Between a cinema camera and the 3 mm plate that carries it on a drone goes a packing piece, which slides with the camera when it is moved up to 12 mm aft for balance. The camera's base is 100 x 101 mm, with a 1/4-20 thread 36 mm and a 3/8-16 thread 60 mm behind its front edge, both 9 mm deep, and the screws are stock ones 15.9 mm long put in from below the plate. The base must pass over screw heads 1.65 mm high and 5.7 mm wide, 40.75 mm either side of the centreline near its rear; the piece is pressed with up to 70 N, and we need 40 a year.

Screw length sets the thickness. Through the plate alone a 15.9 mm screw would reach 12.9 mm into a 9 mm hole and bottom before it clamped. With 5 mm of packing it engages 7.9 mm. The same 5 mm lifts the camera well over the 1.65 mm screw heads.

Pressure is the only load, so phenolic laminate will do: lighter than aluminium, and routed from 5 mm sheet in one set-up.

It is 64 mm wide, which keeps it 5.9 mm inside the screw heads on each side, and 76 mm long from the camera's front edge. Both screw holes are round with 0.4 mm of play, so the piece travels with the camera. They stand in a 22 mm wide spine that takes the clamping. Two 15 x 64 mm windows beside it save about 13 g and leave a 6 mm rim to steady the camera.

CAD program (CadQuery, mm):

```python
"""Camera riser. y = 0 lies under the camera's front."""

import cadquery as cq

DECK_BLEND = 3
RISER, RISER_WINDOW, RISER_RIM = (64, 76, 5), 15, 6     # the camera is screwed through it to its plate
TRIPOD = (6.35, 9.525)
TRIPOD_YS = (36, 60)
TRIPOD_PLAY = 0.4


def pair(x, y):
    return [(x, y), (-x, y)]


wide, long, high = RISER
windows = (
    cq.Workplane("XY")
    .pushPoints(pair((wide - RISER_WINDOW) / 2 - RISER_RIM, long / 2))
    .rect(RISER_WINDOW, long - 2 * RISER_RIM)
    .extrude(high)
    .edges("|Z")
    .fillet(DECK_BLEND)
)
riser = (
    cq.Workplane("XY")
    .box(wide, long, high, centered=(True, False, False))
    .edges("|Z")
    .fillet(DECK_BLEND)
    .cut(windows)
)
for y, d in zip(TRIPOD_YS, TRIPOD):
    riser = riser.cut(
        cq.Workplane("XY", origin=(0, y, 0)).circle((d + TRIPOD_PLAY) / 2).extrude(high)
    )

result = riser
```
